Each drive wheel of a mobile robot sits on a rocker, and this piece carries a swivel caster from that rocker's tail. The datum is the front of two upright M8 threads in the rocker's level top face; x runs outward and y rearward. The second thread is at y = 58. The face is 18 mm wide, centred on the threads, and ends at y = 71. The caster's M12 stem stands at (33, 159), its shoulder level with that face, and its wheel trails 20 mm. The drive wheel's inner face is at x = 17, back to y = 23. A fixed shelf at the same level leaves a slot from x = 4 to 62 and y = 79 to 191. If the robot tips that way, the caster takes 810 N. Two a year, one for each side, near a damp floor.

Everything lies on one level, so a flat plate does the job, and the same piece turned over serves the other side. It is laser cut from 12 mm mild steel, drilled and zinc plated.

Beside the drive wheel the plate is only 22 mm wide, its edge at x = 13, which clears the wheel by 4 mm. Behind the wheel it flares to 48 mm, leaving 5 mm to each side of the shelf's slot.

Just behind the rocker, with the caster trailing rearward, the lever is 108 mm: 810 x 108 / 1,152 = 76 MPa, a third of yield. The worst section runs aslant from the inner corner there to the flare, and is only 37 mm wide. The same load bends it with 810 x 86 / 886 = 79 MPa and twists it with 810 x 87 / 1,420 = 50 MPa, together √(79² + 3 x 50²) = 117 MPa, half of yield. When the caster trails outward instead, it pries the plate over the rocker's edge, 9 mm from the threads. The two M8 then share 810 x (1 + 53 / 9) = 5.6 kN, which even one takes.

CAD program (CadQuery, mm):

```python
"""Caster arm. Flat, in the robot's plan, for its right side; the left one is turned over.
The origin is the robot's middle and y runs forward, so the front thread is at (199, -126); z = 0 is the underside."""

import cadquery as cq

CLEAR = {3: 3.4, 4: 4.5, 5: 5.5, 6: 6.6, 8: 9.0, 12: 13.0}
NEAR_CASTER = (232, -285)
AXLE_Y = -60
ROCKER = dict(x=190, thick=18, tail=-137, heel=28, sole=30, nose=92, half=32, hub=42, eye=22, swing=5)  # a ramp of 1 in 12 takes 3.8 degrees of that swing
ROCKER_MID = ROCKER["x"] + ROCKER["thick"] / 2
CASTER_ARM = dict(thick=12, wide=48, neck=22, front=-114, flare=(-156, -190), screws=(-126, -184), thread=16)  # front, flare, screws: y

a, (x, y), tail = CASTER_ARM, NEAR_CASTER, AXLE_Y + ROCKER["tail"]
inner, outer, neck = x - a["wide"] / 2, x + a["wide"] / 2, ROCKER["x"] + a["neck"]
arm = (
    cq.Workplane("XY")
    .moveTo(ROCKER["x"], a["front"])
    .lineTo(ROCKER["x"], tail)
    .lineTo(inner, tail)
    .lineTo(inner, y)
    .threePointArc((x, y - a["wide"] / 2), (outer, y))
    .lineTo(outer, a["flare"][1])
    .lineTo(neck, a["flare"][0])
    .lineTo(neck, a["front"])
    .close()
    .extrude(a["thick"])
    .edges("|Z")
    .filter(lambda e: e.Center().y > tail - 1)
    .fillet(5)
)
arm = (
    arm.faces(">Z")
    .workplane(origin=(0, 0, 0))
    .pushPoints([NEAR_CASTER])
    .hole(CLEAR[12])
    .pushPoints([(ROCKER_MID, y) for y in a["screws"]])
    .hole(CLEAR[8])
)

result = arm
```
